This is the right outer wing of a life-size model locust, folded along the back, with its tip about 60 mm behind the face; 40 are needed a year. Measured back from the face (x), right from the middle plane (y) and up (z), it is glued on two curved seats: one centred at x 14.1, 4.2 mm long and 4.4 mm wide across the body with its crown at z 12.0, and one at x 19.3, 7.2 mm long and 3.1 mm wide with its crown at z 12.2. It meets a mirrored left wing at the middle plane, must clear a connector 5.7 mm long and 1.8 mm wide that stands in the second seat, up to z 12.7 at x 19.3, should show a locust's veins, and carries handling loads indoors and its share of a backpack of about 1.5 g, which soft resin bonds to both wings from x 14.3 to 23.3.

The wing has to be a light curved shell, so I vacuum-form it from ABS film to a wall of 0.26 mm and trim it to outline. Forming thins the film: at x 20 the wing measures 7.3 mm round its curve and 6.4 mm straight from edge to edge, so 0.26 mm film would come out at 0.23 mm at best. I start from 0.4 mm film, and engrave only where the formed wall gauges 0.26 mm or more. It runs from x 11.6 to 59.3, past both seats.

The inner edge stops 0.1 mm short of the middle plane, which leaves a 0.2 mm seam between the two wings. A round-ended notch, 6.9 mm long and 1.5 mm high in side view, opens the crown round the connector. Cut right through sideways, it would leave on the second seat only about 0.2 mm of full film at each end and a feather edge, at most 0.03 mm thick, along the side. So the notch stops 1.05 mm from the middle plane: that clears the connector by 0.15 mm and leaves a strip 0.5 mm wide to glue.

Formed film takes no fine ribs, so the veins are engraved after forming. A 60 degree graver cuts seven long veins, with cross veins between them from x 34 rearward. The cuts go 0.14 mm in from the side, which is about 0.1 mm square to the film near the crown, and leave at least 0.12 mm of film beside the second seat. Well behind the backpack, near x 50, the longest cross veins run straight under the curved flank and leave only about 0.10 mm. That is enough: if the two wings bore the whole backpack, 7.4 mN would act on each, at most 3.2 mm out from the second seat, and bend 7.2 mm of cut film at 1.4 MPa, where ABS yields at about 40 MPa.

CAD program (build123d, mm):

```python
"""Right forewing."""

import functools
import math
from bisect import bisect
from itertools import accumulate
from build123d import *

RIGHT = 1
THROUGH = 30
TENT = [(11, 3.8, 2, 12.2, 3.2, 5.5), (14, 4.5, 2, 12.3, 3.2, 5.5), (18, 4.8, 2, 12.4, 3, 5.5), (23, 4.6, 2, 12.8, 3, 5.5), (30, 4.2, 2, 13.6, 2.8, 5.5),
        (38, 3.5, 2, 13.8, 2.8, 5.5), (47, 2.5, 2, 14.1, 3, 5.5), (54, 1.7, 2, 14.8, 3.6, 5.5), (61, 1.0, 2, 16, 4, 5.5)]
WING_ROOT_X = 11.6
WING_EDGE = [(WING_ROOT_X, 10.5), (15.7, 9.3), (20, 8.1), (24.4, 7.3), (31, 6.6), (38, 6.3), (48, 6.1), (54, 6.4), (57.3, 7.5), (59.1, 9.6), (59.3, 11.6), (58.4, 13.3), (56.5, 14.4), (53, 15.2)]
WING_SEAM, WING_THICK, WING_NOTCH, WING_NOTCH_WIDTH = 0.1, 0.26, [(19.3, 12.9), (22, 13.1)], 1.5  # the notch's middle and the centre of one end
WING_NOTCH_DEPTH = 1.05  # from the middle plane
VEINS = [[(12.6, 10.7), (21, 8.5), (32, 7.0), (44, 6.6), (53, 6.8), (57.4, 8.1)], [(12.6, 11.2), (21, 9.6), (32, 8.2), (43, 7.5), (52, 7.8), (58.3, 9.3)],
         [(15, 11.4), (22, 10.3), (32, 9.0), (43, 8.3), (51, 8.7), (58.8, 11.0)], [(24, 10.8), (33, 9.8), (43, 9.2), (51, 10.0), (58.2, 12.7)],
         [(25, 11.4), (34, 10.6), (43, 10.2), (50, 11.5), (55.8, 13.7)], [(26, 12.0), (34, 11.4), (43, 11.4), (48, 12.4), (52.4, 13.9)], [(27, 12.5), (34, 12.2), (41, 12.4), (47.5, 13.7)]]
VEIN_DEPTH, CROSS_VEIN_START, CROSS_VEIN_PITCH, CROSS_VEIN_SLANT = 0.14, 34, 2, 0.15


def polar(r, degrees):
    return r * math.cos(math.radians(degrees)), r * math.sin(math.radians(degrees))


def even(rows, count):
    """Rows at even steps, on curves that pass through the given ones and never overshoot them."""
    flat = [(*r[:4], *(r[4] if isinstance(r[4], tuple) else (r[4], r[4])), r[5]) for r in rows]
    steps = [math.hypot(b[0] - a[0], max(abs(v - u) for u, v in zip(a[1:4], b[1:4]))) for a, b in zip(flat, flat[1:])]
    rates = [[(v - u) / h for u, v in zip(a, b)] for a, b, h in zip(flat, flat[1:], steps)]
    slopes = [rates[0], *([2 * p * q / (p + q) if p * q > 0 else 0 for p, q in zip(a, b)] for a, b in zip(rates, rates[1:])), rates[-1]]
    out = []
    for i in range(count):
        s, k = i * sum(steps) / (count - 1), 0
        while k < len(steps) - 1 and s > steps[k]:
            s, k = s - steps[k], k + 1
        t, h = s / steps[k], steps[k]
        r = [(1 + 2 * t) * (1 - t) ** 2 * a + t * (1 - t) ** 2 * h * p + t * t * (3 - 2 * t) * b + t * t * (t - 1) * h * q for a, b, p, q in zip(flat[k], flat[k + 1], slopes[k], slopes[k + 1])]
        out.append((*r[:4], (r[4], r[5]), r[6]))
    return out


def row_at(rows, x):
    fine = even(rows, 120)
    k = min(max(bisect([r[0] for r in fine], x), 1), len(fine) - 1)
    a, b = fine[k - 1], fine[k]
    t = (x - a[0]) / (b[0] - a[0])
    return tuple(u if isinstance(u, tuple) else u + t * (v - u) for u, v in zip(a, b))


def inset(rows, wall, across=None):
    return [(x, half - (across or wall), z0 + wall, z1 - wall, n, mid) for x, half, z0, z1, n, mid in rows]


def arch(x, half, high, power, mid):
    """Thirteen evenly spaced points over one half of a section, and their spacing."""
    turns = [k * math.pi / 200 for k in range(201)]
    rise = [abs(math.sin(t)) ** (2 / power) if 0 < k < 200 else 0 for k, t in enumerate(turns)]
    fine = [(x, half * math.copysign(abs(math.cos(t)) ** (2 / power), math.cos(t)), mid + high * r) for t, r in zip(turns, rise)]
    run = [0, *accumulate(math.dist(a, b) for a, b in zip(fine, fine[1:]))]
    spots = [(bisect(run, s := run[-1] * k / 12) - 1, s) for k in range(1, 12)]
    between = [tuple(a + (b - a) * (s - run[i]) / (run[i + 1] - run[i]) for a, b in zip(fine[i], fine[i + 1])) for i, s in spots]
    return [Vector(p) for p in (fine[0], *between, fine[-1])], run[-1] / 12


def outline(x, half, z0, z1, n, mid):
    edges = []
    for high, power in zip((z1 - mid, z0 - mid), n):
        points, step = arch(x, half, high, power, mid)
        ways = [Vector(0, 0, way * math.copysign(step, high)) for way in (1, -1)]
        edges.append(Edge.make_spline(points, ways, parameters=list(range(13)), scale=False))
    return Wire(edges)


def skin(rows, at=Plane.XY, count=20):
    """A smooth solid through the rows."""
    return Solid.make_loft([at * outline(*r) for r in even(rows, count)])


def on_flank(rows, x, z, side, proud=0.0):
    """The point of a skin's flank at x and z."""
    _, half, z0, z1, n, mid = row_at(rows, x)
    high, power = (z1 - mid, n[0]) if z > mid else (mid - z0, n[1])
    return Vector(x, side * (half * (1 - (abs(z - mid) / high) ** power) ** (1 / power) + proud), z)


def flank_line(rows, line, side, proud, count=10):
    curve = Edge.make_spline([Vector(*p) for p in line])
    return [on_flank(rows, (curve @ (k / count)).X, (curve @ (k / count)).Y, side, proud) for k in range(count + 1)]


def across(y):
    """A sketch plane with x and z as drawn, at y; it extrudes toward -y."""
    return Plane.XZ.offset(-y)


def wing_veins():
    """The long veins and the cross veins between them, each as its points (x, z)."""
    veins = [[(p.X, p.Z) for p in flank_line(TENT, line, RIGHT, 0, 24)] for line in VEINS]

    def beside(vein, x, rise):
        (x0, z0), (x1, z1) = vein[(k := bisect(vein, (x, 0))) - 1:k + 1]
        return x, rise + z0 + (z1 - z0) * (x - x0) / (x1 - x0)

    gap = 1.4 * VEIN_DEPTH
    return veins + [[beside(lower, x + k % 2 * CROSS_VEIN_PITCH / 2, gap), beside(upper, x + k % 2 * CROSS_VEIN_PITCH / 2 - CROSS_VEIN_SLANT, -gap)]
                    for k, (lower, upper) in enumerate(zip(veins, veins[1:])) for x in range(CROSS_VEIN_START, int(min(lower[-1][0], upper[-1][0]) - 1), CROSS_VEIN_PITCH)]


def vein_groove(line):
    """The track of a 60 degree graver."""
    sections, (half, high) = [], polar(4 * VEIN_DEPTH, 60)
    for k, (x, z) in enumerate(line):
        (x0, z0), (x1, z1) = line[max(k - 1, 0)], line[min(k + 1, len(line) - 1)]
        tip, aside = on_flank(TENT, x, z, RIGHT, -VEIN_DEPTH), Vector(z0 - z1, 0, x1 - x0).normalized() * half
        sections.append(Wire.make_polygon([tip, tip + aside + (0, high, 0), tip - aside + (0, high, 0)]))
    return Solid.make_loft(sections)


@functools.cache
def make_right_forewing():
    with BuildPart() as wing:
        add(skin(TENT))
        add(skin(inset(TENT, WING_THICK)), mode=Mode.SUBTRACT)
        with BuildSketch(across(WING_SEAM)):
            with BuildLine():
                Spline(*WING_EDGE)
                Polyline(WING_EDGE[-1], (WING_ROOT_X, WING_EDGE[-1][1]), WING_EDGE[0])
            make_face()
        extrude(amount=-THROUGH, mode=Mode.INTERSECT)
        # the notch round the connector, which leaves a strip to glue on the second seat
        with BuildSketch(across(WING_NOTCH_DEPTH)):
            SlotCenterPoint(*WING_NOTCH, WING_NOTCH_WIDTH)
        extrude(amount=WING_NOTCH_DEPTH, mode=Mode.SUBTRACT)
        # formed film takes no fine ribs, so the veins are engraved
        add([vein_groove(line) for line in wing_veins()], mode=Mode.SUBTRACT)
    return wing.part


result = make_right_forewing()
```
